A camera reads a line on the floor through a 54 mm square window in a robot's floor plate. One holder must carry the camera and its lamp board. The datum is the window's centre, on top of the plate.

- The plate has M5 threads at x ±43.
- The camera's foot is 46 x 29 mm, with screws at x ±19. Its 20 mm lens reaches 26 mm down.
- The lamp board is 52 mm square and 1.6 thick, with a 23 mm hole in its middle and screws at (±21, ±21). It shines downwards and must stay clear of the lens. Its plug, under 14 x 9, leaves upwards at (0, 21).
- All small screws are 2.9 x 9.5 tapping screws.
- A guard, 26 mm up, covers the plate's -y side as far as y -6. A notch in that edge, 64 mm wide, goes back to y -32.

Stray light must be kept out. 80 a year.

This is a box with screw posts, a ledge and openings on two levels. At 80 a year that suits sintered PA12, which needs no tool; black keeps stray light down.

The box is 60 mm square outside, so it stands in the guard's notch with 2 mm to spare on each of its three sides, and 54 inside, which frees the board by 1 mm a side. It is 36 high. The lens then ends at 10 mm, and the board's upper face lies at 6, so 4 mm stays between them.

The board goes in from below. Its rim lies on a ledge 2.5 mm wide, which also closes the light gap, and four 8 mm posts take its screws. The ledge begins at y 24.5, but a plug 9 mm deep reaches 25.5, and a whole ledge would keep the board from seating. The plug's 14 x 9 slot therefore goes through the ledge too; the board's edge, at 26, still covers that notch.

The 4 mm roof carries the camera over two more posts. It has a 22 mm hole for the lens and a 14 x 9 slot for the plug. Left open round the lead, the slot would let stray light in, so a piece of black foam, 15 x 10 and slit for the lead, is pressed into it once the plug is through. A flange 102 long and 4 thick reaches the plate's threads.

The model, in build123d:

```python
"""Camera holder."""

from functools import cache
from build123d import *

CLEAR = {3: 3.4, 4: 4.5, 5: 5.5, 6: 6.6, 8: 9, 10: 11}
PILOT = 2.3  # for tapping screws 2.9
WALL = 4
CAMERA_EARS = (-43, 43)
CAMERA_TOP = 36
LAMP_SIZE = 52
LAMP_Z = 6
LAMP_HOLES = [(x, y) for x in (-21, 21) for y in (-21, 21)]
LAMP_PLUG, LAMP_LEDGE = (0, 21), (2.5, 3)  # LAMP_LEDGE: width and thickness
CUT = Mode.SUBTRACT


def rod(d, z, points=((0, 0),), mode=Mode.ADD):
    """Upright cylinders between two heights."""
    with Locations(*[(x, y, sum(z) / 2) for x, y in points]):
        Cylinder(d / 2, abs(z[1] - z[0]), mode=mode)


def pad(size, r, z, at=(0, 0), mode=Mode.ADD, plane=Plane.XY):
    """A rectangle with round corners, raised between two heights."""
    with BuildSketch(plane.offset(z[0])) as outline:
        with Locations(at):
            RectangleRounded(*size, r)
    extrude(outline.sketch, amount=z[1] - z[0], mode=mode)


def both(v):
    return -v, v


CAMERA_SCREWS = [(x, 0) for x in both(19)]


@cache
def make_camera_holder():
    room = LAMP_SIZE + 2
    with BuildPart() as part:
        pad((2 * CAMERA_EARS[1] + 16, 30), 6, (0, WALL))
        pad((room + 6, room + 6), 6, (0, CAMERA_TOP))
        pad((room, room), 3, (0, CAMERA_TOP - WALL), mode=CUT)
        ledge = LAMP_Z, LAMP_Z + LAMP_LEDGE[1]  # the lamp board's rim lies on it all round
        pad((room, room), 3, ledge)
        pad((room - 2 * LAMP_LEDGE[0],) * 2, 3, ledge, mode=CUT)
        rod(8, (LAMP_Z, CAMERA_TOP - 1), LAMP_HOLES)
        rod(PILOT, (LAMP_Z, LAMP_Z + 11), LAMP_HOLES, CUT)
        rod(8, (CAMERA_TOP - 11, CAMERA_TOP - 1), CAMERA_SCREWS)
        rod(PILOT, (CAMERA_TOP - 11, CAMERA_TOP), CAMERA_SCREWS, CUT)
        rod(22, (0, CAMERA_TOP), mode=CUT)
        pad((14, 9), 2, (LAMP_Z, CAMERA_TOP), LAMP_PLUG, CUT)  # the lamp's plug passes ledge and roof here; foam then fills the roof's slot
        rod(CLEAR[5], (0, WALL), [(x, 0) for x in CAMERA_EARS], CUT)
    return part.part


result = make_camera_holder()
```
